Left housing of folding binoculars, carrying optics, compass drum and battery; 5,000 a year, rainproof. Forcing the hinge puts 6 N m on its stop edges. In mm from the hinge axis: x outward, y back, z up. Front cover: oval x 8.5 to 89.5, z -46.5 to 12.5, at y 27, slanting 4 degrees. Pin 10; own knuckle y 50 to 72, the mate's 21 knuckle y 26 to 48. Beam enters at x 65, z -19.5. Eyepiece at x 32.6, z -22: stop 22 at y 80.8, reticle 25 x 1.5 (flat at 11.8) before it, sleeve 36 from y 83. Prism shelf at y 55, 2.2 screws at x,z (25,-4), (18.5,-28), (55,-36), (71,-5.5). Drum on top: 2.2 screws at x,y (28,44.5), (28,62.5); relay tube 7.6 at (32.6,76.5). Battery bush 17.5 x 5.5 from y 88, on the beam axis. Two 1 mm leads run from the battery through the housing and up into the drum at x,y (35.5,64.5). M2 nitrogen plug in the outer side at y 27, z -21.5. Panel 1.2 thick, let into the front beside the hinge. Strap 10 x 1.

So many seats in one piece call for a moulding. Polycarbonate stands the knocks and needs no paint. The tool opens along the optical axis, so the 2.2 mm walls, the posts and the grip ribs all run that way, with draft.

The stop edges lie about 12 mm from the hinge axis, so 6 N m puts 500 N on them, mostly at their front ends, which touch first. The knuckle is cored to keep its walls even, and eight 2 mm ribs of its whole length tie the pin's sleeve to the knuckle's outer wall and to the wing. Its bore is moulded small and reamed to 10 mm.

A 40 mm boss leaves at least 1.8 mm round the eyepiece sleeve. A 21.5 mm pod holds the battery, and a rim with a flat keys the reticle. The strap lug's 12 x 4 mm slot crosses the pull and needs a side core. Holes for the relay and the drum's screws are drilled from above afterwards.

The model, in build123d:

```python
"""Left body. It is shaped with x outward from the hinge axis and then mirrored, so in the result, and in the places of the drum, the leads and the drilled holes, outward is -x."""

from functools import cache
from math import cos, radians, sin, sqrt, tan
from build123d import *

LEFT, RIGHT = -1, 1
WALL, DRAFT = 2.2, 0.7
LENS_X, LENS_Z = 65, -19.5
EYE_Z, PRISM = -22, 23  # each prism shifts the beam by its width
EYE_X = LENS_X - sqrt(2 * PRISM**2 - (LENS_Z - EYE_Z) ** 2)
FACE = (15, 5, 9.3, 84, -45.3, 11.9, 0)
SEAM = (27, 4, 8.5, 89.5, -46.5, 12.5, 0)
SHOULDER = [(63, 0, 9.5, 80.3, -45.3, 9.5, 2.5), (71, 0, 10.1, 78.2, -44.7, 8.5, 2.5), (77, 0, 10.8, 76, -44, 7.5, 2), (81, 0, 12, 73, -42.8, 6, 1.5), (83, 0, 14, 69.5, -41, 3.5, 1)]
RIB_END, BACK = SHOULDER[0][0], SHOULDER[-1][0]
FULLNESS = 2.3  # the lower half of an oval is fuller than an ellipse
RIB, RIB_PITCH = [(-0.9, -0.15), (-0.35, 0.35), (0.35, 0.35), (0.9, -0.15)], 1.9
GRIP_FRONT, GRIP_REAR = (0.37, 0.85), (0.395, 0.83)  # the ribs' ends, as shares of the way round
GRAIN_ROWS = 7
SEAM_PLANE, FACE_PLANE = (Plane(Pos(0, y, 0) * Rot(0, 0, -slant) * Rot(90, 0, 0)) for y, slant, *_ in (SEAM, FACE))
WING_END = 72
WING_FRONT = [(2.7, 12.3), (46, 12.3), (30, -10), (10.5, -22), (8.6, -12.4), (3.3, -12)]
WING_REAR = [(3.2, 11.7), (39, 8), (30, -10), (11.8, -21), (9.3, -11.8), (3.8, -11.5)]
POCKET_FRONT, POCKET_REAR = [(11.2, 9.8), (14.5, -1.5), (30.5, 9.8)], [(11.9, 8.8), (15, -0.1), (25.5, 7.3)]
PANEL_TOP, PANEL_END, PANEL_R, INLAY = 10.5, 32, 13.6, 1.2
PANEL_GATE_X, PANEL_GATE_W = 14.5, 2  # the panel is gated on its back, at the top edge
KNUCKLE_D, CHANNEL_D, GROOVE_OUT, GROOVE_IN, GROOVE_H = 21, 22.4, 17.8, 14.8, 2.5
CORE_H, SPOKES, SPOKE_T = 9.5, 8, 2  # pockets in a knuckle, and the ribs between them
PIN_D, PIN_HEAD, PIN_SEAT, WASHER = 10, 12, 30, 2
KNUCKLES = {RIGHT: (SEAM[0] - 1, 48), LEFT: (48 + WASHER, WING_END)}
SHELF_Y = 55
POSTS = [(25, -4), (18.5, -28), (55, -36), (71, -5.5)]
POST_D = 4.8
PILOT_D = 1.8
FOCUS_Y, STOP_D = BACK - WALL, 22  # the field stop gives 9.3 degrees behind f 135
RETICLE_D, RETICLE_T, RETICLE_FLAT, VENT_AT = 25, 1.5, 11.8, 15.3
BOSS_D, BOSS_END = 40, 89
LUG_X, LUG_Z, LUG_T, LUG_END, SLOT_W, SLOT_L, SLOT_R = 56, -39.5, 3, 91, 4, 12, 0.8
SLOT_Y = LUG_END - LUG_T - SLOT_W / 2
PORT_Y, PORT_Z = 27, -21.5  # nitrogen port
GATE_DEPTH = 0.7
SLEEVE_D = 36
DRUM_AT = Vector(-25, 60.5, 15.3)
READ_AT = Vector(-EYE_X - DRUM_AT.X, FOCUS_Y - 4.3 - DRUM_AT.Y)  # the card is read above the eyepiece's axis
FEET = [Vector(-3, -16), Vector(-3, 2)]
FOOT_AT = Vector(-2, -6)
FOOT_W = 28
FOOT_L = 29
RELAY_D = 7.6
COIN_D = 12.5
COIN_H = 2
SPRING_D = 6
SPRING_H = 3
POD_D = 21.5
BUSH_D = 17.5
BUSH_AT = SPRING_H + COIN_H
BUSH_H = 5.5
POD_IN = [(SPRING_D + 0.2, 0), (SPRING_D + 0.3, 1.5), (SPRING_D + 2.6, 1.5), (SPRING_D + 2.7, 0), (COIN_D + 0.5, 0), (COIN_D + 0.6, BUSH_AT), (BUSH_D + 0.1, BUSH_AT), (BUSH_D + 0.25, BUSH_AT + BUSH_H)]
LEAD_D = 1
LEAD_HOLE = 1.3
BODY_PASS = Vector(-10.5, 4)
PLUS_AT, MINUS_AT = Vector(8 - LENS_X, BACK + BUSH_AT, LENS_Z), Vector(2.4 - LENS_X, BACK, LENS_Z)  # soldered under the bush and to the spring's last coil
UP, DOWN = (Align.CENTER, Align.CENTER, Align.MIN), (Align.CENTER, Align.CENTER, Align.MAX)


def along(x, y, z):
    """Lays a round piece's axis rearward, parallel to the hinge."""
    return Pos(x, y, z) * Rot(-90, 0, 0)


def handed(shape, side):
    return shape if side == RIGHT else shape.mirror(Plane.YZ)


def spaced(first, last, gaps):
    return [first + (last - first) * k / gaps for k in range(gaps + 1)]


def turned(outside, inside=None):
    """A round piece from (diameter, height) corners, both lists from the same end."""
    inside = inside or [(0, outside[0][1]), (0, outside[-1][1])]
    with BuildPart() as piece:
        with BuildSketch(Plane.XZ):
            Polygon(*[(d / 2, z) for d, z in dict.fromkeys(outside + inside[::-1])], align=None)
        revolve(axis=Axis.Z)
    return piece.part


def ring(outer, inner, height, z=0):
    return turned([(outer, z), (outer, z + height)], [(inner, z), (inner, z + height)])


def taper(d, z0, z1):
    """A boss or core pin that is d across at z0 and narrows toward z1 by the draft."""
    return turned([(d, z0), (d - 2 * abs(z1 - z0) * tan(radians(DRAFT)), z1)])


def flatted(d, flat, z0, z1):
    """A disc that is keyed by a flat on its +y side."""
    return turned([(d, z0), (d, z1)]).split(Plane.XZ.offset(-flat))


def wedge(r, first, last):
    """Corners of a triangle that spans these angles from the origin."""
    return [(0, 0), *[Vector(r, 0).rotate(Axis.Z, a) for a in (first, last)]]


def oval(row, inset=0):
    y, slant, x0, x1, z0, z1, lean = row
    points = []
    for angle in range(150, 510, 15):
        c, s = cos(radians(angle)), sin(radians(angle))
        n, height = (2, z1 - LENS_Z) if s > 0 else (FULLNESS, LENS_Z - z0)
        r = (abs(c) ** n + abs(s) ** n) ** (-1 / n)
        x = (x0 + x1) / 2 + ((x1 - x0) / 2 - inset) * r * c - lean * max(s, 0) ** 2
        points.append((x, y - x * tan(radians(slant)), LENS_Z + (height - inset) * r * s))
    return Face(Wire([Edge.make_spline(points, periodic=True, parameters=list(range(len(points) + 1)))]))


def hull(inset=0):
    """The body's smooth form; with an inset, the room inside it."""
    rows = [(RIB_END + (y - RIB_END) * (1 - inset / (BACK - RIB_END)), *rest) for y, *rest in SHOULDER]
    with BuildPart() as solid:
        loft([oval(SEAM, inset), oval(rows[0], inset)])
        loft([oval(row, inset) for row in rows])
    return solid.part


def on_seam(x, z):
    return Vector(x, SEAM[0] - x * tan(radians(SEAM[1])), z)


def wing_loft(front, rear, y, corner=0):
    faces = [Face(Wire.make_polygon([on_seam(*p) for p in front])), Face(Wire.make_polygon([(x, y, z) for x, z in rear]))]
    return Solid.make_loft([(f.fillet_2d(corner, f.vertices()) if corner else f).outer_wire() for f in faces])


@cache
def form():
    return hull() + wing_loft(WING_FRONT, WING_REAR, WING_END)


def rib(start, end, outward):
    """A grip rib; it begins in front of the seam, which trims it."""
    way = (end - start).normalized()
    across = way.cross(outward).normalized()
    corners = [start - way + across * u + across.cross(way) * v for u, v in RIB]
    return Solid.extrude(Face(Wire.make_polygon(corners)), end - start + way * 0.7)


def panel_outline(gap):
    with BuildSketch(SEAM_PLANE) as outline:
        Polygon((8, PANEL_TOP - gap), (13, -3), (PANEL_END - gap, -3), (PANEL_END - gap, PANEL_TOP - gap), align=None)
        Circle(PANEL_R + gap, mode=Mode.SUBTRACT)
        with Locations(((SEAM[2] + SEAM[3]) / 2, LENS_Z)):
            Ellipse((SEAM[3] - SEAM[2]) / 2 - 0.5 + gap, SEAM[5] - LENS_Z - 0.5 + gap, mode=Mode.SUBTRACT)
    return outline.sketch.faces().sort_by(SortBy.AREA)[-1]


def port(side):
    """The mouth of the nitrogen port, z outward."""
    point, normal = handed(form(), side).find_intersection_points(Axis((side * 2 * LENS_X, PORT_Y, PORT_Z), (-side, 0, 0)))[0]
    return Plane(point, z_dir=normal).location


@cache
def shell():
    """What both bodies share."""
    with BuildPart() as room:
        add([hull(WALL), along(29.7, 0, -16.4) * taper(36, SEAM[0] - 5, WING_END - WALL)])  # the second keeps the wall thin at the hinge
        add([along(x, 0, z) * taper(POST_D, BACK, SHELF_Y) for x, z in POSTS], mode=Mode.SUBTRACT)
        with BuildSketch(Plane.XZ.offset(3 - PORT_Y)), Locations((SEAM[3] - 2.5, PORT_Z)):  # pad behind the port
            RectangleRounded(8, 4.4, 1)
        extrude(amount=-24, taper=-DRAFT, mode=Mode.SUBTRACT)
    with BuildPart() as body:
        add(form())
        add(along(EYE_X, 0, EYE_Z) * turned([(BOSS_D + 0.6, BACK - 10), (BOSS_D, BOSS_END)]))
        with BuildSketch(Plane.XZ.offset(-RIB_END - 1)):
            with Locations((LUG_X, LUG_Z)):  # strap lug
                RectangleRounded(SLOT_L + 6.5, LUG_T + 0.6, 1.2)
            with Locations((EYE_X, EYE_Z + BOSS_D / 2)):  # index of the dioptre scale
                Rectangle(2, 2)
        extrude(amount=RIB_END + 1 - LUG_END, taper=DRAFT)
        with BuildSketch(Plane.XY.offset(LUG_Z)), Locations((LUG_X, SLOT_Y)):
            RectangleRounded(SLOT_L, SLOT_W, SLOT_R)
        extrude(amount=LUG_T, both=True, mode=Mode.SUBTRACT)
        add(room.part, mode=Mode.SUBTRACT)
        add([along(EYE_X, FOCUS_Y, EYE_Z) * turned([(STOP_D, 0), (STOP_D + 0.3, 0.8), (STOP_D + 3, WALL), (SLEEVE_D + 0.2, WALL), (SLEEVE_D + 0.4, LUG_END - FOCUS_Y)]),
             *[along(x, 0, z) * taper(PILOT_D + 0.1, SHELF_Y, SHELF_Y + 8) for x, z in POSTS],
             wing_loft(POCKET_FRONT, POCKET_REAR, WING_END - WALL, 1), along(13.9, 0, -3.2) * taper(2.5, WING_END + 4, WING_END - 10)], mode=Mode.SUBTRACT)  # cores in the wing
        extrude(panel_outline(0), INLAY, dir=(0, 1, 0), mode=Mode.SUBTRACT)
        with BuildSketch(SEAM_PLANE), Locations((PANEL_GATE_X, PANEL_TOP)):  # notch for the vestige of the panel's gate
            Rectangle(PANEL_GATE_W + 1, 2, align=(Align.CENTER, Align.MAX))
        extrude(amount=INLAY + GATE_DEPTH, dir=(0, 1, 0), mode=Mode.SUBTRACT)
        front, rear = oval(SEAM).edge(), oval(SHOULDER[0]).edge()
        count = round((GRIP_FRONT[1] - GRIP_FRONT[0]) * front.length / RIB_PITCH)
        add([rib(front @ a, rear @ b, Vector(0, 1, 0).cross(front % a)) for a, b in zip(spaced(*GRIP_FRONT, count), spaced(*GRIP_REAR, count))])
        add(grain())
    return body.part


def grain():
    """The grained band behind the ribs; its cells rise toward the rear so that they leave the mould."""
    face = hull().faces().filter_by(GeomType.BSPLINE).sort_by(Axis.Y)[-1]
    cells = []
    for row in range(GRAIN_ROWS):
        for u in spaced(GRIP_REAR[0] + row % 2 * 0.004, GRIP_REAR[1] + row % 2 * 0.004, 49):
            point, normal = face.position_at(u, 0.03 + 0.075 * row), face.normal_at(u, 0.03 + 0.075 * row)
            if abs(point.Z - LUG_Z) > LUG_T:
                plane = Plane(point, x_dir=(normal.Z, 0, -normal.X), z_dir=(normal.X, 0.03, normal.Z))
                tip = 0.3 * sin(len(cells) ** 2)
                outline = [(-0.65, -0.3), (0.65, -0.3), (0.55, 0.7 + tip / 2), (tip, 1.1), (-0.55, 0.7 - tip / 2)]
                cells.append(Solid.extrude(Face(Wire.make_polygon([plane.from_local_coords(p) for p in outline])), plane.z_dir * -0.8))
    return cells


def channel(side):
    """Room for the other body's knuckle."""
    y0, y1 = KNUCKLES[side]
    return taper(CHANNEL_D, WING_END, y1) if side == RIGHT else taper(CHANNEL_D, SEAM[0] - 1, y0)


def knuckle_cores(side):
    """What hollows a knuckle out, from the front and from the rear. Ribs of its whole length tie the pin's sleeve to the wing."""
    y0, y1 = KNUCKLES[side]
    with BuildSketch() as ribs, PolarLocations(GROOVE_OUT / 2, SPOKES):
        Rectangle(6, SPOKE_T)
    with BuildSketch() as root:
        Polygon(*wedge(CHANNEL_D, -360 / SPOKES, 360 / SPOKES), align=None)
        Circle(CHANNEL_D / 2 - 0.4, mode=Mode.INTERSECT)
    with BuildPart() as pockets:
        with BuildSketch():
            Circle(GROOVE_OUT / 2 - 0.1)
            Circle(GROOVE_IN / 2 + 0.1, mode=Mode.SUBTRACT)
            add([ribs.sketch, root.sketch], mode=Mode.SUBTRACT)
        extrude(amount=CORE_H, taper=DRAFT)
    with BuildPart() as relief:  # at the root, open toward the other knuckle
        with BuildSketch():
            add(root.sketch)
            Circle(GROOVE_IN / 2 + 0.1, mode=Mode.SUBTRACT)
            add(ribs.sketch, mode=Mode.SUBTRACT)
        extrude(amount=y1 - y0 - GROOVE_H - 1.2, taper=DRAFT)
    with BuildPart() as groove:  # round the pin's head, leaving two ribs
        add(ring(GROOVE_OUT, GROOVE_IN, GROOVE_H))
        Box(1, KNUCKLE_D, GROOVE_H, align=UP, mode=Mode.SUBTRACT)
    inner = pockets.part + relief.part
    front, rear = (pockets.part + groove.part, inner) if side == RIGHT else (inner, pockets.part)
    return along(0, y0, 0) * front, Pos(0, y1, 0) * Rot(90, 0, 0) * rear


def left_fittings():
    """The cell's pod and the reticle's seat."""
    with BuildPart() as pod:
        add(along(LENS_X, BACK, LENS_Z) * turned([(POD_D + 0.5, -12), (POD_D, BUSH_AT + BUSH_H)], [(0, -12), (0, 0), *POD_IN]))
        add(hull(WALL / 2), mode=Mode.SUBTRACT)
    with BuildPart() as seat:
        Cylinder(RETICLE_D / 2 + 1.4, RETICLE_T - 0.3, align=DOWN)
        add(flatted(RETICLE_D + 0.1, RETICLE_FLAT + 0.05, -RETICLE_T, 0), mode=Mode.SUBTRACT)
    return [pod.part, along(EYE_X, FOCUS_Y, EYE_Z) * seat.part]


@cache
def body_moulding(side):
    """A body before it is drilled, built as a right-hand one."""
    y0, y1 = KNUCKLES[side]
    ribs, ((x0, z0), (x1, z1)) = [], WING_REAR[:2]
    for k in range(3, 19):  # on the wing; they stop short of the drum's foot
        a = on_seam(WING_FRONT[0][0] + k * RIB_PITCH, WING_FRONT[0][1])
        b = Vector(a.X, WING_END, z0 + (z1 - z0) * (a.X - x0) / (x1 - x0))
        end = DRUM_AT.Y + FOOT_AT.Y - FOOT_L / 2 - 1 if side == LEFT and a.X > -DRUM_AT.X - FOOT_AT.X - FOOT_W / 2 - 1 else RIB_END
        ribs.append(rib(a, a + (b - a) * ((end - a.Y) / (b.Y - a.Y)), Vector(0, 0, 1)))
    with BuildPart() as body:
        add(shell())
        add(along(0, 0, 0) * channel(side), mode=Mode.SUBTRACT)
        add([along(0, 0, 0) * taper(KNUCKLE_D, y0, y1), *ribs, *(left_fittings() if side == LEFT else [])])
        bore = [(PIN_HEAD + 0.2, y0), (PIN_HEAD + 0.1, PIN_SEAT), (PIN_D - 0.3, PIN_SEAT)] if side == RIGHT else [(PIN_D - 0.3, y0)]
        add([*knuckle_cores(side), along(0, 0, 0) * turned([*bore, (PIN_D - 0.8, y1)])], mode=Mode.SUBTRACT)
        split(bisect_by=SEAM_PLANE, keep=Keep.BOTTOM)
    return body.part


COMPASS_HOLES = [*[(Pos(DRUM_AT + p), d, depth) for p, d, depth in ((READ_AT, RELAY_D + 0.1, 18), (BODY_PASS, 2.5 * LEAD_D, 12), *[(foot, PILOT_D, 12) for foot in FEET])],
                 (along(*MINUS_AT), LEAD_HOLE, 4), (along(*PLUS_AT), LEAD_HOLE, 9), (along(-EYE_X - VENT_AT, BACK, EYE_Z), LEAD_HOLE, 4)]
side = LEFT

holes = [along(0, 0, 0) * turned([(PIN_D, y) for y in KNUCKLES[side]]), port(side) * turned([(2, -7), (2, -1), (5.2, 0.6)])]
if side == LEFT:
    holes += [place * turned([(d, -depth), (d, 0)]) for place, d, depth in COMPASS_HOLES]
with BuildPart() as body:
    add(handed(body_moulding(side), side))
    add(holes, mode=Mode.SUBTRACT)

result = body.part
```
